This panel closes the rear of a control box on a tracked vehicle and carries its emergency stop and charge gauge, which must stay wired when the box's cover comes off. The cover is 226 mm wide and 152 mm high outside, of 2.28 mm sheet with 2.5 mm inside bend radii, and its M4 screws enter from the sides, 11 mm ahead of the panel's outer face, 40 and 125 mm over the deck. The deck has two M4 threads 12 mm ahead of that face, 38 mm either side of the middle. The stop needs a 22.3 mm hole, has a 40 mm mushroom and reaches 47 mm inward; the gauge is 72 x 44 mm, its back 51.4 x 33.4 mm, with M3 threads 62 mm apart. Drivers 36 mm high begin 22 mm ahead of the panel; 120 are needed a year.

Since the fittings must stay wired, the panel stands on the deck by itself and the cover only closes over it. It is laser-cut from 1.52 mm 5052 and bent three times: a flange on each side and a foot, all pointing into the box.

The 18 mm flanges take M4 clinch nuts for the cover's screws. They leave 0.2 mm to the cover on each side, for coats and bend scatter. At 147.2 mm high the panel stays below the cover's bend radii. The foot is 160 mm wide, with a 2 mm relief at each end so that its bend doesn't tear into the face.

The stop sits 106 mm up, so that its 47 mm deep body passes over the 36 mm drivers. It is 68 mm to the right of the middle, which leaves 12 mm between mushroom and gauge. The gauge gets a 52 x 34 mm window in the middle, 118 mm up, with two 3.4 mm screw holes.

The part in FreeCAD (millimetres):

```python
"""Rear panel."""

import FreeCAD as App
import Part
from FreeCAD import Vector

SIDES = (1, -1)  # left, right
THIN = 1.52
THIN_BEND = 2
CLEAR = {3: 3.4, 4: 4.5, 5: 5.5, 6: 6.6, 8: 9, 10: 11}  # clearance holes
CLINCH = {3: (4.2, 6.3, 1.5), 4: (5.4, 7.9, 2), 5: (6.4, 8.7, 2), 6: (8.7, 11, 4), 8: (10.5, 12.7, 5.5)}  # hole, body, height
BOX_W = 226
BOX_H = 152
COVER, COVER_BEND = 2.28, 2.5  # gauge and inside radius: with all its vents, a thinner cover is too limp to be tumbled
PANEL_H, PANEL_FLANGE, PANEL_SCREW, PANEL_ROWS = BOX_H - COVER - COVER_BEND, 18, 11, (40, 125)
PANEL_PLAY = 0.2  # on each side, for the coats and the bends
PANEL_FOOT, PANEL_FOOT_W, PANEL_RELIEF = 20, 160, 2  # each panel is screwed to the deck by a foot that points ahead
PANEL_FOOT_X, PANEL_FOOT_Y = 12, {1: 70, -1: 38}  # its screws, on the front and rear panel
STOP_AT = (-68, 106)
STOP_HOLE = 22.3
GAUGE_AT = (0, 118)
GAUGE_CUT = (52, 34)
GAUGE_SCREW = 31


def channel_block(x, y, radius):
    """A block from x to the flanges' ends, y to each side, with its upright edges at x rounded."""
    block = Part.makeBox(PANEL_FLANGE - x, 2 * y, PANEL_H, Vector(x, -y, 0))
    edges = [e for e in block.Edges
             if abs(e.CenterOfMass.x - x) < 1e-6 and abs(e.CenterOfMass.z - PANEL_H / 2) < 1e-6]
    return block.makeFillet(radius, edges)


def foot_block(low, top, radius):
    """A block as wide as the foot, from low in x and z, with its lower edge at the web rounded."""
    block = Part.makeBox(PANEL_FOOT - low, PANEL_FOOT_W, top - low, Vector(low, -PANEL_FOOT_W / 2, low))
    edges = [e for e in block.Edges
             if abs(e.CenterOfMass.x - low) < 1e-6 and abs(e.CenterOfMass.z - low) < 1e-6]
    return block.makeFillet(radius, edges)


holes = [(STOP_AT, STOP_HOLE), *[((GAUGE_AT[0] + side * GAUGE_SCREW, GAUGE_AT[1]), CLEAR[3]) for side in SIDES]]
windows = [(GAUGE_AT, GAUGE_CUT)]

edge, knee = BOX_W / 2 - COVER - PANEL_PLAY, 2 * THIN + THIN_BEND

# web and side flanges
panel = channel_block(0, edge, THIN_BEND + THIN).cut(channel_block(THIN, edge - THIN, THIN_BEND))

# foot, with a relief at each end
relief_w = PANEL_FOOT_W + 2 * PANEL_RELIEF
panel = panel.cut(Part.makeBox(2 * THIN, relief_w, knee, Vector(-THIN, -relief_w / 2, 0)))
foot = foot_block(0, knee, THIN_BEND + THIN).cut(foot_block(THIN, knee, THIN_BEND))
panel = panel.fuse(foot).removeSplitter()

cuts = []
for side in SIDES:
    cuts.append(Part.makeCylinder(CLEAR[4] / 2, 3 * THIN, Vector(PANEL_FOOT_X, side * PANEL_FOOT_Y[-1], -THIN)))
for z in PANEL_ROWS:
    cuts.append(Part.makeCylinder(CLINCH[4][0] / 2, 2 * BOX_W, Vector(PANEL_SCREW, -BOX_W, z), Vector(0, 1, 0)))
for (y, z), d in holes:
    cuts.append(Part.makeCylinder(d / 2, 3 * THIN, Vector(-THIN, y, z), Vector(1, 0, 0)))
for (y, z), (width, height) in windows:
    window = Part.makeBox(3 * THIN, width, height, Vector(-THIN, y - width / 2, z - height / 2))
    corners = [e for e in window.Edges if abs(e.Length - 3 * THIN) < 1e-6]
    cuts.append(window.makeFillet(1, corners))

result = panel.cut(cuts).removeSplitter()
Part.show(result)
```
